- This is the main hinge of a scissor-type welding gun: two levers swing on it through up to 28 degrees between spots.
- Distances along the pin start at the near side plate's outer face. All bores are 30 mm.
- Side plates: 0 to 15 and 175 to 190 mm. Fixed steel ears: 15 to 29 and 161 to 175 mm. Levers, with dry composite bushes: 32 to 57 and 133 to 158 mm.
- Each lever pushes with 13.8 kN (13 forward, 4.9 up), each ear with about 31 kN (28 forward, 13.5 down). The load pulsates.
- The levers' end play is set by shims; tightening the pin must not change it.
- The pin must not turn. The near plate has an M8 thread 24 mm above the axis, for a cap screw with a 13 mm head.
- It must come out again for service, from the near side.
- 150 a year, in air with weld spatter and damp.

Taking the plates as supports at their middles, the moment is 13 × 37 + 28 × 14.5 = about 890 Nm. On 30 mm that is 335 MPa, more than plain quenched and tempered steel likes in a pulsating load. So the pin is 42CrMo4 with an induction-hardened, ground shank. The hard skin helps against fatigue and gives the bushes a smooth track. A fatigue test should confirm it.

The shank is plain over 190.6 mm, 0.6 mm more than the stack. The washer and M24x1.5 nut therefore seat on the pin's own shoulder and can't squeeze the plates onto the levers. The thread and its undercut lie outside the loaded length.

The 40 mm head is 10 mm high, with flats 33 mm apart for a spanner. A 7 mm radius notch in its rim takes the cap screw's head, which stops rotation. An M8 thread in the head takes a puller.

The model, in CadQuery:

```python
"""Pivot pin.

The origin lies on the axis, at the near side plate's outer face; z points out through the head, so the shank runs along -z, and y is up.
"""

import cadquery as cq

PITCH = {3: 0.5, 4: 0.7, 5: 0.8, 6: 1, 8: 1.25, 10: 1.5, 12: 1.75}
FINE = 1.5  # pitch of the fine threads
PLAY = 0.04  # taken off pins and spigots
LEAD_IN = 0.5
SIDE_IN, SIDE_T = 80, 15
SIDE_OUT = SIDE_IN + SIDE_T
PIVOT_D = 30
PIVOT_FLOAT = 0.6  # the pivot's nut seats on its pin's shoulder, so that it can't pinch the levers
KEEPER = 24
KEEPER_NOTCH = 7


def tapped(body, d, depth):
    """A blind thread, with its core hole three pitches deeper."""
    pitch = PITCH[d]
    return (
        body.pushPoints([(0, 0)]).hole(round(d - pitch, 1), depth + 3 * pitch)
        .pushPoints([(0, 0)]).hole(d, depth)
    )


def keeper_pin(d, plain, thread, pitch, length, head, flats, head_t, keeper):
    """A fitted pin with a nut at its far end; a screw in the notch of its head keeps it from turning."""
    r, neck, root = (d - PLAY) / 2, -plain, thread / 2 - 0.7 * pitch
    pin = (
        cq.Workplane("XZ")
        .polyline([
            (0, -length), (root, -length), (thread / 2, 0.7 * pitch - length), (thread / 2, neck - 4),
            (root, neck - 4), (root, neck), (r - LEAD_IN, neck), (r, neck + LEAD_IN),
            (r, 0), (head / 2, 0), (head / 2, head_t - LEAD_IN), (head / 2 - LEAD_IN, head_t), (0, head_t),
        ])
        .close()
        .revolve(360, (0, 0, 0), (0, 1, 0))
    )
    side = (flats / 2 + head) / 2
    pin = pin.cut(
        cq.Workplane("XY")
        .pushPoints([(-side, 0), (side, 0)])
        .rect(head - flats / 2, head)
        .extrude(head_t)
    )
    pin = pin.cut(cq.Workplane("XY").center(0, keeper).circle(KEEPER_NOTCH).extrude(head_t))
    top = cq.Workplane("XY", origin=(0, 0, head_t))
    return tapped(pin.copyWorkplane(top), 8, 14)  # for a puller


PIVOT_PIN = (PIVOT_D, 2 * SIDE_OUT + PIVOT_FLOAT, 24, FINE, 209, 40, 33, 10, KEEPER)

result = keeper_pin(*PIVOT_PIN)
```
